The brush deck and the squeegee of a floor robot each rise and sink on a pair of parallel links, one above the other. This is that link; four go into a machine, so 4,000 a year. It turns on 8 mm pins 56 mm apart, inside forks with 80 mm between their cheeks and a floor 14 mm behind the pin. The second link of the pair runs parallel, its pins 38 mm higher or lower, and both swing up to 18° either side of level without touching. If the deck snags on a sill at full drive, one link takes about 1,350 N along its length. Dirty water runs over it, and nobody will grease it.

A snag loads the link end to end, and the fork is wide, so two thin cheeks joined by a web do the work of a solid bar. It is laser-cut from 3 mm stainless 304 and folded into a channel, which needs no special tool.

The channel is 76.4 mm wide. Plastic flanged bushes sit in 10 mm holes, reamed in line, and run dry. With their 1 mm flanges there is 0.8 mm of play at each cheek. The cheeks are 18 mm high at the pins, which leaves 8 × 3 mm beside each hole in all; half of 1,350 N there makes 28 MPa.

The web's back lies 17 mm from the pins. At 18° the pin lines of a pair come to 36.1 mm apart, so two webs facing each other still clear by about 2 mm. The web is 36 mm long and stops short of both ends, and the cheek ends are rounded to turn inside the fork.

The part in build123d (millimetres):

```python
"""Link."""

import math
from build123d import *

FORE = (1, 0, 0)
LEFT = (0, 1, 0)
UP = (0, 0, 1)
SHEET = 3
BEND_R = {3: 4, 4: 5, 5: 6, 6: 7}  # inside radius by thickness
LINK_L = 56
LINK_HALF = 38.2
LINK_WEB = 17  # from a link's pins to the back of its web; the webs of a pair face each other


def outline(corners, inset=0.0):
    """A sketch through anticlockwise corners, rounded by their radii and moved inward by inset."""
    edges, ends = [], []
    for a, b, c in zip([corners[-1], *corners], corners, [*corners[1:], corners[0]]):
        at = Vector(*b[:2])
        come, go = (at - Vector(*a[:2])).normalized(), (Vector(*c[:2]) - at).normalized()
        turn = math.atan2(come.cross(go).Z, come.dot(go))
        inward = Vector(0, 0, 1).cross(come + go).normalized()
        at += inward * (inset / math.cos(turn / 2))
        r = max(b[2] - math.copysign(1, turn) * inset, 0.4) if b[2:] and b[2] else 0
        reach, bulge = r * math.tan(abs(turn) / 2), r * (1 / math.cos(turn / 2) - 1)
        ends.append((at - come * reach, at + inward * math.copysign(bulge, turn), at + go * reach))
    for this, following in zip(ends, [*ends[1:], ends[0]]):
        if (this[0] - this[2]).length > 1e-6:
            edges.append(Edge.make_three_point_arc(*this))
        if (this[2] - following[0]).length > 1e-6:
            edges.append(Edge.make_line(this[2], following[0]))
    return Face(Wire(edges))


def flank(corners, y0, y1, inset=0.0, mode=Mode.ADD):
    """Extrudes an outline in X and Z from y0 to y1."""
    extrude(Plane.XZ.offset(-y0) * outline(corners, inset), amount=y1 - y0, dir=LEFT, mode=mode)


def across(corners, x0, x1, inset=0.0, mode=Mode.ADD):
    """Extrudes an outline in Y and Z from x0 to x1."""
    extrude(Plane.YZ.offset(x0) * outline(corners, inset), amount=x1 - x0, dir=FORE, mode=mode)


def seat(at, out):
    """Where a screw's head or a fitting bears; its Z looks out of the work, its X lies level."""
    level = Vector(UP).cross(Vector(out))
    return Plane(at, level if level.length > 1e-6 else FORE, out).location


def drill(seats, d, depth, start=-1.0):
    """Holes that begin start under each seat and end depth under it."""
    with Locations(*(at * Pos(0, 0, -(start + depth) / 2) for at in seats)):
        Cylinder(d / 2, depth - start, mode=Mode.SUBTRACT)


def folded(line, t):
    """The section of sheet t thick that lies left of the line, with the brake's radius at each corner."""
    points, near, far = [Vector(*p) for p in line], [], []
    for k, at in enumerate(points):
        come = (at - points[k - 1]).normalized() if k else (points[1] - at).normalized()
        go = (points[k + 1] - at).normalized() if k < len(points) - 1 else come
        turn = math.atan2(come.cross(go).Z, come.dot(go))
        other = at + Vector(0, 0, 1).cross(come + go).normalized() * (t / math.cos(turn / 2))
        radii = (0, 0) if abs(turn) < 1e-6 else (BEND_R[t] + t, BEND_R[t])[::1 if turn > 0 else -1]
        near.append((at.X, at.Y, radii[0]))
        far.append((other.X, other.Y, radii[1]))
    return near + far[::-1]


def on_flank(spots, y, side):
    return [seat((x, side * y, z), (0, side, 0)) for x, z in spots]


with BuildPart() as link:
    across(folded([(-LINK_HALF, 9), (-LINK_HALF, -LINK_WEB), (LINK_HALF, -LINK_WEB), (LINK_HALF, 9)], SHEET), -9, LINK_L + 9)
    flank([(-9, -9, 8), (6, -9), (6, -LINK_WEB - 1), (42, -LINK_WEB - 1), (42, -9), (LINK_L + 9, -9, 8), (LINK_L + 9, 9, 8), (-9, 9, 8)], -50, 50,
          mode=Mode.INTERSECT)
    drill(on_flank([(0, 0), (LINK_L, 0)], LINK_HALF, 1), 10, 80)

result = link.part
```
